- Couples a crank at a robot's shoulder to the tail of its forearm.
- Datum: the line between the two parallel pins, 1,220 mm apart; x counts from the crank's pin.
- Each pin carries two tapered roller bearings, 50 × 80 × 20, their back faces 48 mm apart, and a 60 × 80 × 8 seal outside each.
- Each pin sits in a fork with 90 mm between its ears.
- 2° past one end of travel, where buffers stop the arm, shoulder hubs of up to 218 mm radius come alongside. Their axis is then at x = 567 mm, 163 mm in front of the datum line. Behind the line there is free room.
- Load: 70 kN, push or pull, reversing.
- Dust and wiping down.
- 800 pieces a year.

A straight link would run into the shoulder hubs, which reach 218 − 163 = 55 mm past the pin line. The body is therefore bowed backward. Its front edge lies 68 mm behind the line and clears the hubs by 13 mm.

The bow costs bending. The body's middle is 136 mm off the line, so 70 kN makes 9.5 kN m. An I-section 137 mm deep and 64 mm wide, with 15 mm flanges and a 14 mm web, sees about 76 MPa from that and 20 MPa from the direct force. Ductile iron carries 96 MPa, and sand casting gives the bow and the recesses in one pour.

The eyes are 124 mm across and 76 mm wide, which fits between the ears. Each is bored from both sides against an 8 mm shoulder, which sets the distance between the bearings' outer rings.

CAD program (CadQuery, mm):

```python
"""Rear link. The pins lie along y, the link's middle is at y = 72, and z counts backward from the line between the pins."""

import math
import cadquery as cq


class Eye(tuple):
    """An outline runs round this circle; a plain (x, z, r) is a rounded corner."""


LOWER_ARM = 1220
DRAFT = math.tan(math.radians(1.2))
STOCK = 4  # on the machined faces of castings
LEAD_IN = 1
P7 = {80: 79.95}
SHOULDER_BORE, SHOULDER_D, SHOULDER_WIDTH = 72, 80, 8  # between the cups, with room for both cages
LINK_MID, LINK_EYE_D, LINK_EYE_HALF, LINK_HALF, LINK_WEB = 72, 124, 38, 32, 14
LINK_SIDE = [Eye((0, 0, 44)), (120, 14, 200), (270, 68, 250), (950, 68, 250), (1100, 14, 200), Eye((LOWER_ARM, 0, 44)), (980, 205, 200), (240, 205, 200)]
LINK_RECESS = [(128, 34, 10), (268, 83, 265), (585, 83, 14), (585, 190, 14), (245, 190, 185), (100, 98, 10)]


def outline(corners, level, inset=0):
    """A wire of straights and tangent arcs at y = level, drawn in by inset all round."""
    if sum(a[0] * b[1] - b[0] * a[1] for a, b in zip(corners, corners[1:] + corners[:1])) < 0:
        corners = corners[::-1]
    headings = []
    for a, b in zip(corners, corners[1:] + corners[:1]):
        growth = b[2] * isinstance(b, Eye) - a[2] * isinstance(a, Eye)
        headings.append(math.atan2(b[1] - a[1], b[0] - a[0]) - math.asin(growth / math.dist(a[:2], b[:2])))
    arcs = []
    for k, corner in enumerate(corners):
        turn = (headings[k] - headings[k - 1]) % math.tau
        if turn > math.pi and not isinstance(corner, Eye):
            turn -= math.tau
        inward = [(-math.sin(headings[k - 1] + turn * t), math.cos(headings[k - 1] + turn * t)) for t in (0, 0.5, 1)]
        x, z, radius = corner[0], corner[1], corner[2] - inset
        if not isinstance(corner, Eye):
            radius = max(radius, 4) if turn > 0 else min(-corner[2] - inset, -4)
            reach = (inset + radius) / math.cos(turn / 2)
            x, z = x + inward[1][0] * reach, z + inward[1][1] * reach
        arcs.append([(x - way[0] * radius, z - way[1] * radius) for way in inward])
    sketch = cq.Workplane("XZ", origin=(0, level, 0)).moveTo(*arcs[-1][2])
    for start, middle, end in arcs:
        sketch = sketch.lineTo(*start).threePointArc(middle, end)
    return sketch.close().val()


def slab(corners, low, high, widest, edge):
    """A cast body from low to high along y, drafted both ways from its widest level, with rounded edges."""
    widest = min(max(widest, low), high)
    wires = [outline(corners, level, DRAFT * abs(level - widest)) for level in sorted({low, widest, high})]
    return cq.Workplane(obj=cq.Solid.makeLoft(wires, True)).faces("|Y").edges().fillet(edge)


def spun(profile):
    """A solid of revolution about y through (radius, y) corners."""
    return cq.Workplane("XY").polyline(profile).close().revolve(360, (0, 0, 0), (0, 1, 0))


# the casting
body = slab(LINK_SIDE, LINK_MID - LINK_HALF, LINK_MID + LINK_HALF, LINK_MID, 5)
for recess in (LINK_RECESS, [(LOWER_ARM - x, z, r) for x, z, r in LINK_RECESS]):
    body = body.cut(slab(recess, LINK_MID + LINK_WEB / 2, LINK_MID + 50, 200, 6))
    body = body.cut(slab(recess, LINK_MID - 50, LINK_MID - LINK_WEB / 2, 0, 6))

eye_r, eye_end = LINK_EYE_D / 2, LINK_EYE_HALF + STOCK
end_r = eye_r - DRAFT * eye_end
boss = spun([(0, -eye_end), (end_r, -eye_end), (eye_r, 0), (end_r, eye_end), (0, eye_end)]).faces("|Y").edges().fillet(5)

# an eye's faces, the cup's seat from each end, and the shoulder between them
seat_r, face_r, rise = P7[SHOULDER_D] / 2, eye_r + 4, LINK_EYE_HALF + 6
half = [
    (0, rise),
    (face_r, rise),
    (face_r, LINK_EYE_HALF),
    (seat_r + LEAD_IN, LINK_EYE_HALF),
    (seat_r, LINK_EYE_HALF - LEAD_IN),
    (seat_r, SHOULDER_WIDTH / 2),
    (SHOULDER_BORE / 2, SHOULDER_WIDTH / 2),
]
eye_cut = spun(half + [(r, -y) for r, y in reversed(half)])

for x in (0, LOWER_ARM):
    body = body.union(boss.translate((x, LINK_MID, 0)))
for x in (0, LOWER_ARM):
    body = body.cut(eye_cut.translate((x, LINK_MID, 0)))

# Holes that bolt a casting to its fixture
tooling = (
    cq.Workplane("XZ", origin=(0, LINK_MID + LINK_WEB / 2, 0))
    .pushPoints([(240, 130), (980, 130)])
    .circle(8 / 2)
    .extrude(LINK_WEB + 1)
)

result = body.cut(tooling)
```
